- Pushes a wooden panel across a table, against a stop, before it is clamped.
- Datum: the table's top and the vertical plane through the air cylinder's rod. The rod is horizontal, 76 mm above the table. Stroke 25 mm.
- The rod ends in a coupling with a 34 mm shoulder and a 25 mm spigot, 10.5 long. A circlip groove starts 6.3 mm from the shoulder. The coupling may only push and pull; it must not take side load.
- The clamp arm's foot has a tunnel, 60.1 wide and 12.05 high, with the table as its floor. It reaches 57 mm back from the drawn-in coupling's shoulder. Its roof begins 7 mm behind that shoulder; ahead of the roof the foot has a notch 66 wide, open above and in front. Beside it the foot is 16 mm high.
- Force: 1180 N, against a panel that may be only a thin board lying on the table.
- For some widths the user fixes a wooden packer to the front.
- Dust. 120 a year.

A thin board resists at table level while the rod pushes 76 mm higher, so the plate wants to tip forward. The rod may not hold it; the tunnel must. I give the plate a skid at its foot, 60 wide and 12 high, which with the plate is 63 mm long. Table and tunnel roof hold its ends. Friction there takes part of the push on thin boards.

Upright plate and skid in one piece suit a sand casting, milled on the skid and both faces. Just above the skid the moment is 1180 N x 64 mm = 75 N·m, and a section of 60 x 12 mm takes 52 MPa. That is tension in a part that also gets knocks, hence ductile iron.

Above the arm's foot the plate widens to 95 mm and rises to 114. The coupling's hole is 26 mm, so the plate floats 0.5 mm all round. A 36 mm recess sinks the circlip and leaves a 6 mm web. Two M8 threads take the packer.

The model, in CadQuery:

```python
"""Pusher plate.

The origin is on the rod's axis, in the back face, which bears on the coupling's shoulder.
y points up and z toward the panel; the table's top is at y = -76.
"""

import cadquery as cq

ARM_W = 95
ARM_FOOT_T = 15
PUSHER_Z = 76
PUSHER_PLATE_T = 12
PUSHER_PLATE_TOP = 114
PUSHER_PLATE_R = 3
TONGUE_W = 60
SKID_L = 51
SKID_T = 12
COUPLING_SPIGOT = 25
COUPLING_FLOAT = 0.5
COUPLING_WEB = 6
COUPLING_RECESS_D = 36
PACKER_SCREWS = [(-30, -36), (30, -36)]  # for a wooden packer, with which the pusher reaches panels under 450 wide
PACKER_SCREW_D = 8

TONGUE_SHOULDER = ARM_FOOT_T + 4 - PUSHER_Z


def make_pusher_plate():
    half = [
        (TONGUE_W / 2, -PUSHER_Z),
        (TONGUE_W / 2, TONGUE_SHOULDER),
        (ARM_W / 2, TONGUE_SHOULDER),
        (ARM_W / 2, PUSHER_PLATE_TOP - PUSHER_Z),
    ]
    plate = (
        cq.Workplane("XY")
        .polyline(half + [(-x, y) for x, y in reversed(half)])
        .close()
        .extrude(PUSHER_PLATE_T)
        .edges("|Z and >Y")
        .fillet(PUSHER_PLATE_R)
    )
    skid = cq.Workplane("XY", origin=(-TONGUE_W / 2, -PUSHER_Z, -SKID_L)).box(
        TONGUE_W, SKID_T, SKID_L, centered=False
    )
    return (
        plate.union(skid)
        .copyWorkplane(cq.Workplane("XY", origin=(0, 0, PUSHER_PLATE_T)))
        .cboreHole(COUPLING_SPIGOT + 2 * COUPLING_FLOAT, COUPLING_RECESS_D, PUSHER_PLATE_T - COUPLING_WEB)
        .copyWorkplane(cq.Workplane("XY", origin=(0, 0, PUSHER_PLATE_T)))
        .pushPoints(PACKER_SCREWS)
        .hole(PACKER_SCREW_D, PUSHER_PLATE_T)
    )


result = make_pusher_plate()
```
